- Front half of a tilting camera ball on a robot, out in rain.
- Datum: the ball's centre; x forward, y along the tilt axis, mm.
- Room: a sphere of radius 72, between yoke cheeks at y ±47.8.
- Tilt motor, 40 × 20, 0.2 N m: its turning face is at y −47.8, its fixed back at −27.8 with three M3 on a 28 circle and a central cable.
- Zoom camera, 48 wide, 52 high: front at x 52, with a lens 36 across reaching x 61. It goes in from behind. 230 g.
- Window: glass disc, 44 × 2.
- The rear half meets this one at x 0, with four 2.9 mm tapping screws at y ±30, z ±44. Its pivot boss, 40 across, crosses the joint between y 41 and 47.
- Tilts −45° to 90°.
- 60 a year.

Sphere, motor cup and camera socket in one piece would need a mould with several slides. At 60 a year I sinter it from PA12, which is tough and needs no supports.

The skin has a radius of 71 mm and a 2.5 mm wall, with flats at y ±47: 1 mm clear in the sphere and 0.8 at the cheeks. The flats are 6 mm thick, as they carry the pivots.

The motor sits in a whole cup with a 40.6 mm bore that crosses the joint, so its alignment doesn't depend on the other half. Its screws are countersunk in the 3 mm floor, 0.8 mm from the camera's side. A driver reaches them through the notch opposite, which later takes the rear half's boss.

The motor's cable leaves by an 8 mm hole that opens 0.8 mm from the camera's side, too close for its leads, which are 1.5 mm thick. So the floor has a groove on that side, 6 mm wide and 2 mm deep, from the hole to the cup's rim, up and back between two screws. It gives the leads 2.8 mm, and leaves 1 mm of floor under them.

The camera slides into a socket 0.3 mm larger on each side and stops at x 52. The window rests on a ledge at x 63, 2 mm ahead of the lens and sunk below the skin, where scrapes miss it. Sintering holds only about ±0.3 mm, so with 0.1 mm a side the socket and the window's seat could each come out 0.1 mm too small. They are therefore 48.6 × 52.6 mm and 44.6 mm; tape takes up the camera's play, and the window is glued in all round, which fills its gap and keeps rain out there.

Elsewhere it takes sealant to keep rain out of the ball: the halves only butt at x 0, with gaps of 0.25 mm round the boss and the cup, and 0.3 mm round the motor. The screws' wells in the rear half are open too, and lead to posts that meet inside the skin. So the joint's rim, the ends of these four posts, both gaps and the motor's back are bedded in silicone sealant when the ball is put together. The motor is hollow, so its cable hole is filled round the leads too. Whoever opens the ball has to cut the sealant and renew it.

The pivot bearing in the rear half's boss opens into the ball as well. I ask that half's designer for a 688-2RS, 8 × 16 × 5 mm, which has rubber seals.

The model, in build123d:

```python
"""Ball front. The tilt motor sits in a cup, and is screwed to its floor; the driver comes through the notch in the far side."""

from math import cos, radians, sin
from build123d import *

YOKE_D = 144
BALL_R = 71
BALL_HALF = 47
DOME_WALL = 2.5
CLEAR = {2: 2.4, 3: 3.4, 4: 4.5, 5: 5.5, 6: 6.6, 8: 8.5}
UP = (Align.CENTER, Align.CENTER, Align.MIN)
DOWN = (Align.CENTER, Align.CENTER, Align.MAX)
CUT = Mode.SUBTRACT
CENTRE = [(0, 0)]
FLIP = Rot(X=180)


def polar(r, angle, about=(0, 0)):
    return about[0] + r * cos(radians(angle)), about[1] + r * sin(radians(angle))


def ring_of(r, count, start=0):
    return [polar(r, start + 360 * k / count) for k in range(count)]


def corners(x, y):
    return [(a * x, b * y) for a in (-1, 1) for b in (-1, 1)]


def flank(y):
    """A face that looks along y, away from the middle; its own x is x, and z runs up where y < 0."""
    return Plane((0, y, 0), (1, 0, 0), (0, 1 if y > 0 else -1, 0))


def end_face(x, way=None):
    """A face that looks along x; its own y is z."""
    way = way or (1 if x > 0 else -1)
    return Plane((x, 0, 0), (0, way, 0), (way, 0, 0))


def on(face, points):
    return [face.location * Pos(*p) for p in points]


def block(x0, x1, y0, y1, z0, z1, mode=Mode.ADD):
    with Locations(((x0 + x1) / 2, (y0 + y1) / 2, (z0 + z1) / 2)):
        Box(abs(x1 - x0), abs(y1 - y0), abs(z1 - z0), mode=mode)


def bosses(face, points, d, height):
    with Locations(face), Locations(*points):
        Cylinder(d / 2, height, align=UP)


def holes(face, points, d, depth):
    with Locations(face), Locations(*points):
        Cylinder(d / 2, depth, align=DOWN, mode=CUT)


HEADS = {  # across, high, key
    "ISO4762": {2: (3.8, 2, 1.5), 3: (5.5, 3, 2.5), 4: (7, 4, 3), 5: (8.5, 5, 4), 8: (13, 8, 6)},
    "ISO7380": {3: (5.7, 1.65, 2), 4: (7.6, 2.2, 2.5), 5: (9.5, 2.75, 3)},
    "ISO10642": {3: (6.72, 1.86, 2), 4: (8.96, 2.48, 2.5)},
    "ISO4017": {6: (10, 4, 0), 8: (13, 5.3, 0)},
    "TAPPING": {2.9: (5.5, 2.4, 2)}}
GIMBAL_D = 40
GIMBAL_L = 20
GIMBAL_SCREWS = ring_of(14, 3, 90)
CHEEK_IN = BALL_HALF + 0.8
BALL_SCREWS = corners(30, 44)
BALL_SIDE = 6
TILT_SEAT = flank(GIMBAL_L - CHEEK_IN)
TILT_CUP_D = 46
TILT_FLOOR = 3
PIVOT_BOSS = 40


def make_ball_skin(r, half):
    """A sphere about the y axis, flat on both sides."""
    with BuildPart() as skin:
        with BuildSketch():
            Circle(r)
            Rectangle(r, 2 * half, align=(Align.MIN, Align.CENTER), mode=Mode.INTERSECT)
        revolve(axis=Axis.Y)
    return skin.part


def ball_half(way):
    skin = make_ball_skin(BALL_R, BALL_HALF)
    add(skin)
    add(make_ball_skin(BALL_R - DOME_WALL, BALL_HALF - BALL_SIDE), mode=CUT)
    bosses(end_face(0, way), BALL_SCREWS, 11, BALL_R)
    add(skin, mode=Mode.INTERSECT)
    block(0, -way * YOKE_D, -YOKE_D, YOKE_D, -YOKE_D, YOKE_D, CUT)
    holes(flank(way * BALL_HALF), CENTRE, (PIVOT_BOSS if way > 0 else TILT_CUP_D) + 0.5, BALL_SIDE)  # each half carries one whole pivot seat, and is notched for the other's


ZOOM, ZOOM_FRONT, WINDOW_D = (80, 48, 52), 52, 44
PLAY = 0.3  # on each side of the camera and the window, as sintering can take 0.3 off a size
LEAD_GROOVE = (6, 2)  # wide, deep

floor, depth = TILT_SEAT.offset(-TILT_FLOOR), BALL_HALF + TILT_SEAT.origin.Y
with BuildPart() as half:
    ball_half(1)  # its rim, its posts' ends and the gaps round boss and cup are bedded in silicone sealant
    bosses(floor, CENTRE, TILT_CUP_D, depth + TILT_FLOOR)
    holes(flank(-BALL_HALF), CENTRE, GIMBAL_D + 0.6, depth)
    holes(TILT_SEAT, CENTRE, 8, TILT_FLOOR)
    with Locations(floor.location * Rot(Z=150)):  # the leads' way out beside the camera, between two screws
        Box(TILT_CUP_D / 2 + 1, *LEAD_GROOVE, align=(Align.MIN, Align.CENTER, Align.MIN), mode=CUT)
    with Locations(*[p * FLIP for p in on(floor, GIMBAL_SCREWS)]):
        CounterSinkHole(CLEAR[3] / 2, HEADS["ISO10642"][3][0] / 2, TILT_FLOOR, 90)
    with BuildPart(mode=Mode.PRIVATE) as socket:
        block(ZOOM_FRONT - 25, BALL_R, -ZOOM[1] / 2 - 2, ZOOM[1] / 2 + 2, -ZOOM[2] / 2 - 2, ZOOM[2] / 2 + 2)
        add(make_ball_skin(BALL_R - 1, BALL_HALF), mode=Mode.INTERSECT)
    add(socket.part)
    block(0, ZOOM_FRONT, -ZOOM[1] / 2 - PLAY, ZOOM[1] / 2 + PLAY, -ZOOM[2] / 2 - PLAY, ZOOM[2] / 2 + PLAY, CUT)
    holes(end_face(BALL_R), CENTRE, WINDOW_D + 2 * PLAY, 8)
    holes(end_face(BALL_R), CENTRE, WINDOW_D - 6, BALL_R - ZOOM_FRONT)
    holes(end_face(0, -1), BALL_SCREWS, 2.3, 12)

result = half.part
```
